- The sill of a sliding tub door: it returns water to the tub and keeps the hanging panels' feet in line.
- Position: on the tub's flat rim, at least 50 mm wide, between walls 1,830 mm apart. Fitters trim it. The tub may not be drilled.
- Datum: the rim's surface and the door's centre plane.
- Panels: two, each 12 mm thick, with middle planes 9.5 mm either side of centre. Their feet hang 20 mm above the rim, adjustable by 3.5 mm each way.
- A soft strip, held by the track, faces the outer panel's room side with 0.5 mm of play.
- A plastic guide sits on the track at mid-length. One #6 tapping screw holds it from the tub side, 4 mm above the rim.
- Jambs stand over both ends, with 42 mm between their flanges. They leave room for a floor 12.5 mm high and a lip up to 30 mm.
- A pull on the handle presses the outer panel's foot toward the room with 55 N.
- 20,000 a year.

Since the tub can't be drilled, the track is bedded in sealant. Its underside is open, which gives the sealant room. It is one 6063 extrusion, 41.5 mm wide and 30 mm high, sawn 1.6 mm short of the opening and anodised.

The floor falls 6 degrees, or about 4.4 mm across the width, toward a rounded edge on the tub side. On the room side the wall rises to 30 mm. It dams the water and covers the outer panel's foot by 10 mm, or 6.5 mm when the panel is set high.

The top 8 mm of this wall thickens to 3.5 mm, to take a dovetail groove for the soft strip. The groove is 2 mm deep, 2.4 mm wide at its mouth and 4 mm at its root.

The leg on the tub side is also 3.5 mm thick, so that the guide's screw has metal to bite in. Its 2.8 mm pilot hole is the only one in the piece.

CAD program (CadQuery, mm):

```python
"""Track."""

from math import cos, radians, tan
import cadquery as cq

OPENING = 1830
CUT_LENGTH = OPENING - 1.6  # the track is cut 1/16 in short
WALL, EDGE_R = 1.5, 0.4  # of the aluminium sections, where no other thickness is named
TRACK_W, TRACK_H = 41.5, 30
FLOOR_Z, FLOOR_SLOPE, KNEE_R, LEG_T, LIP_T, LIP_H = 12.5, 6, 2.5, 3.5, 3.5, 8
GROOVE_Z = 26.5
GROOVE_DEPTH = 2
GROOVE_ROOT = 4
GROOVE_MOUTH = 2.4
GUIDE_SCREW_Z = 4
NO6_PILOT = 2.8


def bar(points):
    """A (y, z) outline run along the whole length of the track."""
    return cq.Workplane("YZ", origin=(-CUT_LENGTH / 2, 0, 0)).polyline(points).close().extrude(CUT_LENGTH)


def floor_body(up=0, out=0):
    """What lies under the track's sloping floor and behind its inner leg, grown upward and toward the tub."""
    high = FLOOR_Z + up / cos(radians(FLOOR_SLOPE))
    low = high - (TRACK_W + out) * tan(radians(FLOOR_SLOPE))
    body = bar([(-TRACK_W / 2, 0), (TRACK_W / 2 + out, 0), (TRACK_W / 2 + out, low), (-TRACK_W / 2, high)])
    return body.edges("|X").edges(">Y").edges(">Z").fillet(KNEE_R + up)


def dovetail():
    """The soft strip's groove, from its root through the lip's face."""
    root, y = GROOVE_ROOT / 2, LIP_T - GROOVE_DEPTH - TRACK_W / 2
    tip = root - LIP_T * (GROOVE_ROOT - GROOVE_MOUTH) / 2 / GROOVE_DEPTH
    wedge = bar([(y, GROOVE_Z - root), (y + LIP_T, GROOVE_Z - tip), (y + LIP_T, GROOVE_Z + tip), (y, GROOVE_Z + root)])
    return wedge.edges("|X").fillet(EDGE_R)


outer_leg = cq.Workplane("XY", origin=(0, -TRACK_W / 2, 0)).box(
    CUT_LENGTH, WALL, TRACK_H, centered=(True, False, False)
)
lip = cq.Workplane("XY", origin=(0, -TRACK_W / 2, TRACK_H - LIP_H)).box(
    CUT_LENGTH, LIP_T, LIP_H, centered=(True, False, False)
)

track = (
    floor_body()
    .cut(floor_body(-WALL, -LEG_T))
    .union(outer_leg)
    .union(lip)
    .edges("|X")
    .filter(lambda e: e.Center().y < 0 or e.Center().z < WALL)
    .fillet(EDGE_R)
    .cut(dovetail())
)

guide_screw = (
    cq.Workplane("XZ", origin=(0, TRACK_W / 2, GUIDE_SCREW_Z))
    .circle(NO6_PILOT / 2)
    .extrude(LEG_T + WALL)
)

result = track.cut(guide_screw)
```
